A position switch is held on a smooth round tube, 47 mm in diameter, by a clamp that must slide on from the tube's end and grip anywhere along it without marking or drilling it. The switch's bracket stands on the tube, 7.5 mm wide at its foot and 10.5 mm high, and an M3 screw crosses it 30.5 mm from the tube's axis to draw the clamp tight; a stiff plate 8 mm wide backs the clamp on each side under the screw. It carries only the switch and an occasional tug on its lead, indoors at up to 60 °C, and 12,000 are needed a year.

The clamp has to open over the tube, close again and stay springy under the screw. A strip of 301 stainless spring steel, 0.3 mm thick and 8 mm wide, does this and needs no coating. It is blanked with both holes in one die, formed on a multi-slide and rolled round.

The strip follows the 47 mm tube and turns outward into two tabs. They stand 8 mm apart, 0.25 mm clear of the bracket on each side, so the bracket drops in before the screw pulls them together. They end 34 mm from the axis, level with the bracket's top.

The bends at the foot have a 3.2 mm radius, more than ten times the thickness, which spares the hard strip from cracking. The screw holes are 3.4 mm, clearance for M3. The tabs are too thin to spread the screw's force alone, so they rely on the backing plates.

The part in CadQuery (millimetres):

```python
"""Band. Strip round the tube, with two tabs that the screw draws together."""

import math
import cadquery as cq

TUBE_D = 47
BAND_W, BAND_T, BAND_BEND_R = 8, 0.3, 3.2
TAB_X, TAB_TOP, SCREW_Y = 4, 34, 30.5
BAND_HOLE_D = 3.4
BEND_X = TAB_X + BAND_T + BAND_BEND_R  # centre of the bend at the foot of a tab
BEND_Y = math.sqrt((TUBE_D / 2 + BAND_T + BAND_BEND_R) ** 2 - BEND_X**2)

inner, outer = TUBE_D / 2, TUBE_D / 2 + BAND_T
foot = cq.Vector(BEND_X, BEND_Y).normalized()
band = (
    cq.Workplane("XY")
    .moveTo(0, -inner)
    .threePointArc((inner, 0), (foot.x * inner, foot.y * inner))
    .radiusArc((TAB_X, BEND_Y), BAND_BEND_R + BAND_T)
    .lineTo(TAB_X, TAB_TOP)
    .lineTo(TAB_X + BAND_T, TAB_TOP)
    .lineTo(TAB_X + BAND_T, BEND_Y)
    .radiusArc((foot.x * outer, foot.y * outer), -BAND_BEND_R)
    .threePointArc((outer, 0), (0, -outer))
    .close()
    .extrude(BAND_W / 2, both=True)
    .mirror("YZ", union=True)
)
screw_hole = (
    cq.Workplane("YZ")
    .moveTo(SCREW_Y, 0)
    .circle(BAND_HOLE_D / 2)
    .extrude(BEND_X, both=True)
)

result = band.cut(screw_hole)
```
